Between the last two posts on the right of an enclosure there remains a narrow bay to be closed with something transparent. The post in front already has another pane screwed over its whole outer face, and that pane ends flush with the post's rear side. Take this side, and the deck, as zero.

The rear post is 30 wide and ends at 215, the enclosure's rear face. Its slot takes M5 sliding nuts at 200. The roof sheet's underside is 1,150 up. Fixing blocks on the front post offer M5 threads 16 behind zero, at heights 55, 315, 575, 835 and 1,095. Two more on the rear post have theirs at 169, heights 55 and 575.

All these seats lie in one plane. A cable of 9 mm runs down outside, close to the rear edge, on stick-on clips 20 square. People brush past; nobody works here. One per machine, four machines a year.

The pane in front takes up its post's face, so this one cannot lap over that post. It starts 1 mm behind the neighbour's edge and is screwed to the row of fixing blocks instead.

The material is clear cast acrylic, 5 thick, laser-cut to 214 x 1,145 with corners of 3. It stands 5 above the deck and ends level with the roof sheet's underside.

Five holes, 15 from the front edge, meet the blocks. Five more at the same heights, 15 from the rear edge, meet the sliding nuts in the post. With a screw every 260 mm on both long sides, the narrow pane cannot gape when someone brushes past. Two further holes serve the blocks on the rear post. All twelve are 6.6 for M5, so small errors in the blocks' places do not strain the acrylic. The outer face is left plain, and the clips stick on between the screws.

The model, in CadQuery:

```python
"""Corner guard, drawn lying flat: x runs from its front edge to the rear, y up, and z outward from the posts' faces.
The origin is its lower front corner, 1 behind the front post's rear side and 5 above the deck."""

import cadquery as cq

SHEET_CLEAR = 6.6  # for M5, with room for errors in the places of blocks and nuts
DEPTH, DECK, ROOF = 1000, 900, 2050
PROFILE = 30
EDGE = PROFILE / 2
RIGHT_REAR_Y = 770
GUARD_T = 5
GUARD_LOW = DECK + 5

# size, and the heights of the screws
width, height = DEPTH - RIGHT_REAR_Y - EDGE - 1, ROOF - GUARD_LOW
heights = (50, 310, 570, 830, 1090)

PANE_BLOCK_HOLE = 16
PANE_BLOCKS = [  # across the pane: the post's side face, the way that it looks, and the blocks' heights
    (-1, 1, heights),
    (width - PROFILE, -1, (50, 570))]

guard_screws = [(width - EDGE, z) for z in heights]
guard_blocks = [(x + side * PANE_BLOCK_HOLE, z) for x, side, block_heights in PANE_BLOCKS for z in block_heights]
guard_holes = guard_screws + guard_blocks

pane = (
    cq.Workplane("XY")
    .box(width, height, GUARD_T, centered=False)
    .edges("|Z")
    .fillet(3)
)

result = pane.cut(
    cq.Workplane("XY")
    .pushPoints(guard_holes)
    .circle(SHEET_CLEAR / 2)
    .extrude(GUARD_T)
)
```
